A robot's MIG torch is gripped on a round plastic seat, 32 mm in diameter and 29 mm long between two shoulders, and this part is the removable half of the grip. The fixed half is 28 mm long, centred on the seat's length, and ends in a flat face 0.5 mm short of the seat's axis, with two M5 threads, 14 mm deep, at mid-length and 22.5 mm to each side of that axis; a pin in it already sets the torch's angle and reach. Hirers change torches with a hex key and gloves on, 4,000 clamps are wanted a year, and a caught torch can rock in the grip with up to 54 N m.

The clamp has to squeeze, so it must never bottom on the fixed half. I end it 0.5 mm short of the seat's axis too, which leaves a 1 mm gap with the torch in.

It is a saddle: a 32 mm half bore under a 6 mm thick crown, with ears 55 mm wide and 12.5 mm deep. The length of 28 mm uses almost the whole seat, because length is what resists rocking. The screws pull at mid-length, so 54 N m shifts the fixed half's pressure toward one end. Up to a sixth of the length, 4.7 mm, the seat stays pressed from end to end. That takes 54 / 0.0047 = 11.5 kN, or 5.8 kN for each screw, which is close to all that a tightened M5 gives, so it needs a test.

M5 × 25 screws pass through 5.5 mm holes and reach 11.5 mm into the threads. Their heads stand on the flat ears, where a key gets at them.

Nothing changes along the seat, so the saddle is an extrusion in 6061-T6, sawn off, drilled in a jig and anodised.

CAD program (CadQuery, mm):

```python
"""Torch clamp."""

import cadquery as cq

CLEAR = {3: 3.4, 4: 4.5, 5: 5.5, 6: 6.6, 8: 8.5, 10: 11}
EYE_D = 44
EYE_LONG = 28
EYE_GAP = 1
EYE_WIDE = 55
EYE_EAR = 13
EYE_SCREWS = (-22.5, 22.5)
TORCH_SEAT = 32

ears = cq.Workplane("XY").box(EYE_WIDE, 2 * EYE_EAR, EYE_LONG).edges("|Z").fillet(0.8)
seat = cq.Workplane("XY").circle(TORCH_SEAT / 2).extrude(EYE_LONG / 2, both=True)
other_half = (
    cq.Workplane("XY", origin=(0, -EYE_GAP / 2, 0))
    .box(2 * EYE_WIDE, EYE_D, 2 * EYE_LONG, centered=(True, False, True))
)

part = (
    cq.Workplane("XY")
    .circle(EYE_D / 2)
    .extrude(EYE_LONG / 2, both=True)
    .union(ears)
    .cut(seat)
    .cut(other_half)
)

screws = (
    cq.Workplane("XZ", origin=(0, -EYE_EAR, 0))
    .pushPoints([(x, 0) for x in EYE_SCREWS])
    .circle(CLEAR[5] / 2)
    .extrude(-EYE_EAR)
)

result = part.cut(screws)
```
